Needed: a separator for the balls of a thin bearing that runs on an oval cam. Heights count from the balls' plane, positive toward the motor.

- 23 balls of 2.778 mm, evenly spaced on a 29 mm circle.
- The rings are 26.8 mm outside and 31.2 mm inside when round. Both go 0.175 mm out and in on the radius as the oval turns.
- The rings' faces lie at heights -2 and +2. Nothing may stand out in front; behind there is free space to height -3.5 between the two diameters.
- Balls run ahead and lag a little on each turn round the oval.
- It goes in from behind after the balls, and must then stay on by itself.
- The cage turns at about half the input's 3,500 rpm, in grease.
- Yearly need: 4,000.

Since it goes in after the balls, the cage is a comb: a closed ring behind and fingers between the balls toward the front. PA6 gives enough to snap on, and moulding forms all the pockets at once.

The section is 1.3 mm thick on the 29 mm circle. This leaves 0.45 mm to each ring, and about 0.27 mm where the oval comes closest. The back reaches height -2.45, so 0.9 mm of material closes the ring behind the pockets. The fingers end at +1.2, inside the bearing's face.

Pockets are 3.08 mm wide, 0.3 mm more than a ball, so that balls can run ahead and lag. Four pockets, roughly a quarter turn apart, narrow to a 2.55 mm mouth with rounded lips and hold the cage on. Their neighbours are open, which lets the fingers bend during the snap. Side cores form these four; the open pockets draw straight out.

The part in build123d (millimetres):

```python
"""Ball cage. One-sided snap cage, its fingers toward the input; z = 0 is the balls' plane."""

from math import cos, radians, sin, sqrt
from build123d import *

BALLS = 23
BALL_PCD = 29
CAGE_T, CAGE_FRONT = 1.3, 1.2
CAGE_BACK, POCKET_D = 2.45, 3.08  # the pockets let the balls run fast and slow round the oval
POCKET_MOUTH, LIP_R = 2.55, 0.3  # lips that snap over a ball
SNAP_POCKETS = {0: 0, 6: 90, 11: 180, 17: 270}  # pocket: the way its core draws; those beside it are open, so that its fingers can give


def polar(r, angle):
    return r * cos(radians(angle)), r * sin(radians(angle))


def cage_pocket(snaps):
    """The outline of a ball's pocket, on the plane YZ; one that snaps narrows between two round lips."""
    r, lip_y = POCKET_D / 2, POCKET_MOUTH / 2 + LIP_R
    lip_z = sqrt((r + LIP_R) ** 2 - lip_y ** 2)
    foot = (lip_y * r / (r + LIP_R), lip_z * r / (r + LIP_R)) if snaps else (r, 0)
    top = (lip_y - sqrt(LIP_R ** 2 - (CAGE_FRONT - lip_z) ** 2), CAGE_FRONT) if snaps else foot
    with BuildSketch(Plane.YZ) as sketch:
        with BuildLine():
            ThreePointArc((0, -r), polar(r, -45), foot)
            if snaps:
                ThreePointArc(foot, (POCKET_MOUTH / 2, lip_z), top)
            Polyline(top, (top[0], r), (0, r))
            mirror(about=Plane.YZ)
        make_face()
    return sketch.sketch


def pocket_place(k):
    angle = 360 * k / BALLS
    return Pos(*polar(BALL_PCD / 2, angle)) * Rot(0, 0, SNAP_POCKETS.get(k, angle))


pockets = {snaps: extrude(cage_pocket(snaps), CAGE_T, both=True) for snaps in (False, True)}
with BuildPart() as part:
    with BuildSketch(Plane.XY.offset(-CAGE_BACK)):
        Circle((BALL_PCD + CAGE_T) / 2)
        Circle((BALL_PCD - CAGE_T) / 2, mode=Mode.SUBTRACT)
    extrude(amount=CAGE_BACK + CAGE_FRONT)
    for k in range(BALLS):
        with Locations(pocket_place(k)):
            add(pockets[k in SNAP_POCKETS], mode=Mode.SUBTRACT)

result = part.part
```
